Background: the elbow motor of a compact robot hangs in a tight bay in the upper arm and drives a toothed belt.

Requirements, from the motor's axis:
- Carry a 150 W motor with a 40 mm square face, 30 mm pilot and four M3 threads on a 46 mm circle. The motor is turned so that these lie at 0°, 90°, 180° and 270°.
- Fasten to four M4 threads at (±20.5, ±20.5) mm.
- Let the motor shift 2.4 mm along the belt, which runs at 88° to the horizontal.
- Stay inside the recess, which is 55 mm wide, has corners of 6.5 mm radius, reaches 28 mm down and 30 mm up, and is widened by a 61 mm circle about the axis.
- Peak belt pull is about 40 N plus pre-tension.
- 1,500 pieces a year.

With the motor turned 45°, its screws fall on the middle of each side, and the casting's screws get the corners. A 52 mm square fits the recess and still lets the plate travel.

On a plain square the motor's screw holes would be only 1.3 mm from the edge. A rounded ear of 4 mm radius at each one raises that to 2.3. The ears reach 27 mm from the axis, and with 1.2 mm of travel they still clear the 61 mm circle. What limits them is the edges that slope from the lower ear to the corners. 12 mm to each side of the axis, where the circle meets the recess's lower edge, ears of 5.5 mm radius would bring these edges 28.3 mm down at full travel, and the recess reaches only 28. The motor would stop 0.3 mm short on its way down, which is the way that tightens the belt. With 4 mm the edges reach 27.6 mm there and clear the recess by almost 0.4 mm.

The four corner slots are 4.5 wide with 2.4 mm of travel, all pointing along the belt. A 30.3 mm hole takes the pilot.

Mild steel 3 mm thick is stiff enough for a small motor. The outline costs nothing extra on a laser, which cuts everything in one pass. Tumbling takes off the burrs, and zinc keeps off rust.

CAD program (CadQuery, mm):

```python
"""J3 motor plate."""

import math
import cadquery as cq

CENTRE = (0, 0)
CLEAR = {3: 3.4, 4: 4.5, 5: 5.5}


def polar(radius, angle, at=CENTRE):
    return at[0] + radius * math.cos(math.radians(angle)), at[1] + radius * math.sin(math.radians(angle))


def circle_of(diameter, count, start=0, at=CENTRE):
    return [polar(diameter / 2, start + 360 * k / count, at) for k in range(count)]


def corners(a, b, at=CENTRE):
    return [(at[0] + i * a, at[1] + j * b) for i, j in ((1, 1), (-1, 1), (-1, -1), (1, -1))]


def rounded_box(x0, y0, x1, y1, r):
    return [(x1 - r, y1 - r, r), (x0 + r, y1 - r, r), (x0 + r, y0 + r, r), (x1 - r, y0 + r, r)]


def lobes(circles):
    """A wire that runs anticlockwise round circles (x, y, r) and along their tangents."""
    normals = [math.degrees(math.atan2(b[1] - a[1], b[0] - a[0]) - math.acos((a[2] - b[2]) / math.dist(a[:2], b[:2])))
               for a, b in zip(circles, circles[1:] + circles[:1])]
    x, y, r = circles[0]
    rim = cq.Workplane("XY").moveTo(*polar(r, normals[-1], (x, y)))
    for k, (x, y, r) in enumerate(circles):
        come, go, ahead = normals[k - 1], normals[k], circles[(k + 1) % len(circles)]
        turn = (go - come) % 360
        rim = rim.threePointArc(polar(r, come + turn / 2, (x, y)), polar(r, go, (x, y)))
        rim = rim.lineTo(*polar(ahead[2], go, ahead))
    return rim.close()


BELT_WAY = -88  # from the axis to its motor
MOTOR_PILOT, MOTOR_CIRCLE, MOTOR_SCREW = 30, 46, 3
HALF, THICK = 26, 3
SCREWS = corners(20.5, 20.5)
EAR = 4  # ears of 5 mm or more would foul the recess at full travel
TENSION = 2.4  # how far a motor plate slides in its slots

ears = [(*at, EAR) for at in circle_of(MOTOR_CIRCLE, 4)]
outline = [circle for pair in zip(ears, rounded_box(-HALF, -HALF, HALF, HALF, 5)) for circle in pair]

result = (
    lobes(outline)
    .extrude(THICK)
    .faces(">Z")
    .workplane(origin=(0, 0, THICK))
    .hole(MOTOR_PILOT + 0.3)
    .pushPoints(circle_of(MOTOR_CIRCLE, 4))
    .hole(CLEAR[MOTOR_SCREW])
    .pushPoints(SCREWS)
    .slot2D(TENSION + CLEAR[4], CLEAR[4], BELT_WAY)
    .cutThruAll()
)
```
